Job: catch spills under the sample racks of a bench instrument. It must hold 1 litre with about 0.4 litre of hardware standing in it, and lift out by hand to be emptied.

Datum: middle of the pan, on the deck that it lies on.

- A rack plate, 426 x 338 over its edges, stands inside it, centred.
- Four aluminium locating studs sit on its floor at x = ±172, y = -99 and 118. Each has a 20 mm shoulder and a 7.8 mm spigot that goes down through the floor into the deck. The floor must stay tight round them.
- The instrument's uprights begin at y = 196.

The racks and plate weigh up to 100 N, carried by the studs and by pads on the floor. Water, ethanol and methanol are spilt; the pan is wiped with 70% ethanol. 400 a year.

A shallow tray of this size is quickest from sheet: laser-cut, with four walls folded up. A drawing die wouldn't pay at 400 a year. The sheet is 5052, 1.52 thick, which folds with an inside radius of one thickness and can be welded to the aluminium studs.

Outside it measures 432 x 344, so the rack plate has about 1.5 mm all round and is led into place by the walls. At 15 high it holds 429 x 341 x 13.5 mm = 1.97 L, or about 1.6 L beside the hardware. That is enough for the spill, but not for carrying it without slopping: with the rack plate out, 1 L stands 6.8 mm deep, 6.6 mm below the rim, and runs over once the pan tilts lengthwise by atan(6.6 / 214.5) = 1.8°. Most of a large spill must be soaked up or drawn off before the pan is lifted.

Folded corners leak. They are relieved and left open by a small gap, then TIG welded and dressed. The studs' holes are 7.9, a close fit on the spigots, and are closed by a weld round each shoulder. The pan is leak tested before it is anodised.

CAD program (FreeCAD, mm):

```python
"""Drip pan."""

import FreeCAD as App
import Part
from FreeCAD import Vector

DOWN = Vector(0, 0, -1)
SHEET, SEAM = 1.52, 0.25
PAN_W, PAN_D, PAN_H = 432, 344, 15
STUDS = [(x, y) for x in (-172, 172) for y in (-99, 118)]
SPIGOT_D = 7.8


def square(a, b):
    return [(u, v) for u in (-a / 2, a / 2) for v in (-b / 2, b / 2)]


def block(x, y, z):
    return Part.makeBox(*(abs(b - a) for a, b in (x, y, z)), Vector(min(x), min(y), min(z)))


def drill(part, way, points, d, depth):
    """Holes into a face that looks along way."""
    return part.cut([Part.makeCylinder(d / 2, depth, Vector(x, y, 0), -way) for x, y in points])


def relief(t):
    return 2 * t + 0.5


def tray(w, d, h, t, welded=False):
    """A floor on z = 0 with four walls folded up; the corners are relieved, and butt with a seam or stand open for a weld."""
    boxes = []
    for inset in (0, t):
        box = block((inset - w / 2, w / 2 - inset), (inset - d / 2, d / 2 - inset), (inset, h))
        bottom = [e for e in box.Edges if abs(e.CenterOfMass.z - inset) < 0.01]
        boxes.append(box.makeFillet(2 * t - inset, bottom))
    outer, inner = boxes
    part = outer.cut(inner)
    for x, y in square(2, 2):
        part = part.cut(block((x * w / 2, x * (w / 2 - relief(t))), (y * d / 2, y * (d / 2 - relief(t))), (0, relief(t))))
        part = part.cut(block((x * w / 2, x * (w / 2 - t - SEAM * welded)), (y * (d / 2 - t * (not welded)), y * (d / 2 - t - SEAM)), (0, h)))
    return part.removeSplitter()


pan = tray(PAN_W, PAN_D, PAN_H, SHEET, welded=True)
pan = drill(pan, DOWN, STUDS, SPIGOT_D + 0.1, SHEET)

result = pan
Part.show(result)
```
